- Carries a small fan out from a blimp's gondola, with the motor's leads inside.
- Datum: x outward from the gondola's centre; fan axis at x 370.
- Inner end: stops at x 28 in a clamp that grips to x 38, bore 6.35. A key on top, 2.9 wide and 6.6 long, centred at x 34.5, reaches in to radius 2.5.
- Wall hole: 6.6 diameter, at worst between x 56 and 60.
- Outer end: enters the fan's socket from x 335 to 347. Keys 2.9 wide stand in the last 5.8, below only on lift fans, above and below on drive fans.
- Leads: two, 1.2 diameter.
- Load: 10 N at the fan from any side; 0.35 N of thrust in use.
- Four a year, all alike.

A push of 10 N at the fan bends the arm most at the wall: 10 × 312 = 3,120 N mm. Tube of 6.35 × 0.5 mm has a section modulus of 12.5 mm³, so the stress is 250 MPa. That calls for 7075-T6, which yields at about 500 MPa. The arm weighs 8 g. Thrust is too weak to press it against the wall's hole, so it bends from the clamp's mouth, 332 mm from the fan's axis, and by 1.5 mm.

The tube is sawn, turned to 319 mm, milled and anodised. The 5.35 mm bore has ample room for both leads.

The inner keyway is 3 × 7 mm and cuts only the top wall. It lies inside the clamp, away from the highest bending.

At the outer end a 3 mm slot, 6 mm deep, goes through both walls. It accepts either set of keys, so one arm serves lift and drive fans. The bending there is small, since the fan's axis is only 35 mm from the socket's mouth. The ends have 0.15 mm chamfers.

CAD program (CadQuery, mm):

```python
"""Arm, outward along x from its inner end: x = 0 here is x 28 in the brief. z is up."""

import cadquery as cq

ARM_D = 6.35
ARM_WALL = 0.5
ARM_L = 319
ARM_CHAMFER = 0.15
KEYWAY_W, KEYWAY_L, KEYWAY_AT, FORK_L = 3, 7, 6.5, 6  # keyway on top of the inner end, and an upright slot through the outer end

keyway = cq.Workplane("XY").center(KEYWAY_AT, 0).slot2D(KEYWAY_L, KEYWAY_W).extrude(ARM_D)
fork = cq.Workplane("XY").center(ARM_L, 0).slot2D(2 * FORK_L, KEYWAY_W).extrude(ARM_D, both=True)

arm = (
    cq.Workplane("YZ")
    .circle(ARM_D / 2)
    .circle(ARM_D / 2 - ARM_WALL)
    .extrude(ARM_L)
    .edges("%CIRCLE")
    .chamfer(ARM_CHAMFER)
    .cut(keyway)
    .cut(fork)
)

result = arm
```
